Two of these, left and right, hold up the front of an overhanging head on a benchtop picking machine. 400 a year.

Each stands between a 10 mm steel base plate and a 10 mm steel deck, whose facing sides are 668 mm apart. A flat side skin lies on its outer face, and a 40 mm square tie meets its rear face, centred 334 mm up. At both ends an 8 mm gusset, 77 mm high, meets its front face, flush with the skin's outside. On the middle line of the inner face, measured from the base plate, a lamp bracket takes M3 screws at 570 and 594 mm, and on the right post a lighting controller takes M3 screws at 390 and 508 mm. These screws can be reached only from the inner side.

Worst load, with someone leaning on a corner of the head: 1,500 N down and 25 N·m of bending at either end. Indoor workshop, with knocks. The frame around it is steel, joined for good and painted as one.

The post must join a painted steel frame for good, so it is S235 tube, sawn square to 668 mm for welding. Flat faces suit the skin, the tie and the fittings, which rules out round tube.

I take 40 x 40 x 3 mm. Bending gives 25,000 / 4,860 = 5.1 MPa and the load about 3.5 MPa, so strength isn't the limit. Stiffness matters more for a head that carries a robot, and a closed square section is stiff in both directions and in twist.

The wall also has to hold the fittings. Nobody can get a nut inside a closed tube, so the four M3 holes are tapped straight through the inner wall; 3 mm gives six turns of thread. They sit on the middle line at 390, 508, 570 and 594 mm. Because left and right differ only by a half turn about the upright axis, one part serves both sides.

The part in CadQuery (millimetres):

```python
"""Front post."""

import cadquery as cq

PLATE_T = 10
DECK_TOP = 688
DECK_Z = DECK_TOP - PLATE_T
POST, POST_WALL, POST_R, POST_L = 40, 3, 4, DECK_Z - PLATE_T
LAMP_Z = 592
LAMP_POST_SCREWS = (LAMP_Z - 12, LAMP_Z + 12)
DIMMER_SCREWS = (400, 518)


def square_tube(length):
    bore = POST - 2 * POST_WALL
    outer = (
        cq.Workplane("XY")
        .box(POST, POST, length, centered=(True, True, False))
        .edges("|Z")
        .fillet(POST_R)
    )
    inner = (
        cq.Workplane("XY")
        .box(bore, bore, length, centered=(True, True, False))
        .edges("|Z")
        .fillet(POST_R - POST_WALL)
    )
    return outer.cut(inner)


def make_front_post():
    screw_holes = (
        cq.Workplane("YZ", origin=(-POST / 2, 0, 0))
        .pushPoints([(0, z - PLATE_T) for z in LAMP_POST_SCREWS + DIMMER_SCREWS])
        .circle(3 / 2)
        .extrude(POST_WALL)
    )
    return square_tube(POST_L).cut(screw_holes)


result = make_front_post()
```
